- Two of these side by side, 15 mm apart, carry the caster under the nose of a small robot buggy.
- Upper neighbour: a circuit board 1.6 mm thick, underside 44.9 mm above the floor, with a 2.2 mm hole.
- Lower neighbour: the caster's roof, 2.5 mm thick, top at 18.9 mm, with a 2.2 mm hole.
- An M2 × 6 screw comes through each neighbour into the pillar.
- Worst load: the nose driven against a step, 1.6 N fore and aft at floor level, shared by the pair.
- Pupils assemble it by hand and take it apart again.
- Quantity: 10,000 a year.

The gap between the neighbours sets the length: 44.9 − 18.9 = 26 mm. Hexagon bar, 4 mm across flats, gives fingers or a spanner a hold with no milling. Free-cutting brass C360 taps cleanly at M2 and takes repeated assembly.

At the board each pillar sees 1.6 × 45 / 2 = 36 N mm. The tapped hexagon has a section of about 6 mm³, so the stress is 6 MPa.

The bar is sawn, then each end is faced, chamfered, drilled 1.6 mm and tapped. The screws reach in 4.4 mm at the top and 3.5 mm at the bottom, so 5.5 mm of thread in a 7.5 mm hole is enough. Drilling right through would be 16 diameters deep with a fragile drill; two blind holes stay under five. A 2.3 mm countersink starts the screw.

CAD program (FreeCAD, mm):

```python
"""Caster pillar. z = 0 is its lower end, on the caster's roof, 18.9 mm above the floor; z points up."""

import math

import FreeCAD as App
import Part
from FreeCAD import Vector

PILLAR_FLATS, PILLAR_CHAMFER, PILLAR_THREAD, PILLAR_DRILL = 4, 0.3, 2, 1.6
PILLAR_MOUTH = 2.3
PILLAR_TAPPED = 5.5
PILLAR_DRILLED = 7.5
CASTER_PILLAR_L = 26


def hexagon_post(flats, length, edge):
    """A length of hexagon bar with its corners turned off at both ends."""
    post = Part.makeCylinder(flats / 2 + edge + 0.1, length)
    rims = [e for e in post.Edges if isinstance(e.Curve, Part.Circle)]
    post = post.makeChamfer(edge + 0.15, rims)
    radius = flats / 2 / math.cos(math.radians(30))
    corners = [
        Vector(radius * math.cos(math.radians(a)), radius * math.sin(math.radians(a)), 0)
        for a in range(0, 360, 60)
    ]
    hexagon = Part.Face(Part.makePolygon(corners + corners[:1]))
    return post.common(hexagon.extrude(Vector(0, 0, length)))


pillar = hexagon_post(PILLAR_FLATS, CASTER_PILLAR_L, PILLAR_CHAMFER)
for end, inward in (
    (Vector(0, 0, 0), Vector(0, 0, 1)),
    (Vector(0, 0, CASTER_PILLAR_L), Vector(0, 0, -1)),
):
    pillar = pillar.cut(Part.makeCone(PILLAR_MOUTH / 2, 0, PILLAR_MOUTH / 2, end, inward))
    pillar = pillar.cut(Part.makeCylinder(PILLAR_THREAD / 2, PILLAR_TAPPED, end, inward))
    pillar = pillar.cut(Part.makeCylinder(PILLAR_DRILL / 2, PILLAR_DRILLED, end, inward))
    bottom = end + inward * PILLAR_DRILLED
    pillar = pillar.cut(Part.makeCone(PILLAR_DRILL / 2, 0, 0.3 * PILLAR_DRILL, bottom, inward))

result = pillar.removeSplitter()
Part.show(result)
```
